When the lid of an incubating shaker opens, a sprung plunger rises and frees a microswitch. This bracket holds the switch and guides the plunger's lower end. Positions are in mm from the drive axis, z from the bench.
- It hangs from a 1.5 mm painted steel deck, underside at z 93.
- Plunger: 5 mm diameter, vertical, at (45, 110), travel 11.5. A 0.7 mm clip on it stops against the deck.
- Spring under that clip: 6.8 outside, 10.3 long with the lid shut, 4 N (0.24 N/mm x 16.7 mm). The bracket is its seat.
- Switch: 19.8 x 10.2 x 6.4, below the seat, two M2 screws at (34.5, 107.5 ± 4.75). They go up through the bracket into one loose tapped plate, 6 x 18 x 2, which lies on top of it and needs no second tool. Its pin has 0.9 mm of stroke and must be set to the plunger along x.
- Room: x up to 57, y 86 to 123, z above 53.
- Fitted and set from below; 600 a year.

The bracket has to put a guide hole, a spring seat and a switch at fixed places under the deck. A Z-shaped strip of 1.5 mm steel does all three. It is laser-cut, bent twice and spot-welded to a deck of the same thickness, then painted.

The upper flange points away from the plunger, so the clip can meet the deck unhindered. The shelf's top lies 22.5 mm below the deck, which is 10.3 mm of spring, 0.7 mm of clip and 11.5 mm of travel.

A 5.3 mm hole guides the 5 mm plunger. The switch screws pass through slots that give 1 mm each way along x, more than the pin's whole stroke. At 24 mm wide the shelf covers the 19.8 mm switch.

Strength doesn't decide the thickness: 4 N at 21.5 mm from the upright is 86 N mm, or 10 N/mm² in a 24 x 1.5 mm section.

The model, in build123d:

```python
"""Switch bracket."""

from build123d import *

CUT = Mode.SUBTRACT
CLEAR = {2: 2.4, 3: 3.4, 4: 4.5, 5: 5.5, 6: 6.6, 10: 10.5}  # clearance holes by thread
T = 1.5
DECK_Z = 94.5
DECK_UNDER = DECK_Z - T
PLUNGER_AT = (45, 110)
PLUNGER_D = 5
PLUNGER_GUIDE = 5.3
BRACKET_X, BRACKET_Z, BRACKET_W = (8, 22, 52), 69, 24
SWITCH_PIN = (-2.5, 8.9)
SWITCH_PITCH = 9.5
SWITCH_STROKE = 0.9
SWITCH_SET = 2
SWITCH_AT = (PLUNGER_AT[0] - PLUNGER_D / 2 + SWITCH_STROKE - SWITCH_PIN[1], PLUNGER_AT[1] + SWITCH_PIN[0])
SWITCH_HOLES = [(0, side * SWITCH_PITCH / 2) for side in (-1, 1)]
SWITCH_SCREWS = [(SWITCH_AT[0] + x, SWITCH_AT[1] + y) for x, y in SWITCH_HOLES]


def at(points, z=0, turn=Location()):
    return [Pos(*point, z) * turn for point in points]


def pierce(d, points, z=0, on=Location(), deep=6):
    """Holes through the sheet of the piece that is being built."""
    with Locations(*[on * place for place in at(points, z)]):
        Cylinder(d / 2, deep, mode=CUT)


def bent(points, radii, t):
    """The section of a bent sheet: the points run along one face, and the metal lies to their left."""
    with BuildSketch() as section:
        with BuildLine():
            FilletPolyline(*points, radius=radii)
            offset(amount=t, side=Side.LEFT)
        make_face()
    return section.sketch


back, upright, front = BRACKET_X
with BuildPart() as bracket:
    with BuildSketch(Plane.XZ.offset(-SWITCH_AT[1])):
        add(bent([(back, DECK_UNDER - T), (upright, DECK_UNDER - T), (upright, BRACKET_Z), (front, BRACKET_Z)], [T, 2 * T], T))
    extrude(amount=BRACKET_W / 2, both=True)
    pierce(PLUNGER_GUIDE, [PLUNGER_AT], BRACKET_Z)
    with BuildSketch(Plane.XY.offset(BRACKET_Z)), Locations(*SWITCH_SCREWS):  # to set the switch to the plunger
        SlotCenterToCenter(SWITCH_SET, CLEAR[2])
    extrude(amount=T, mode=CUT)

result = bracket.part
```
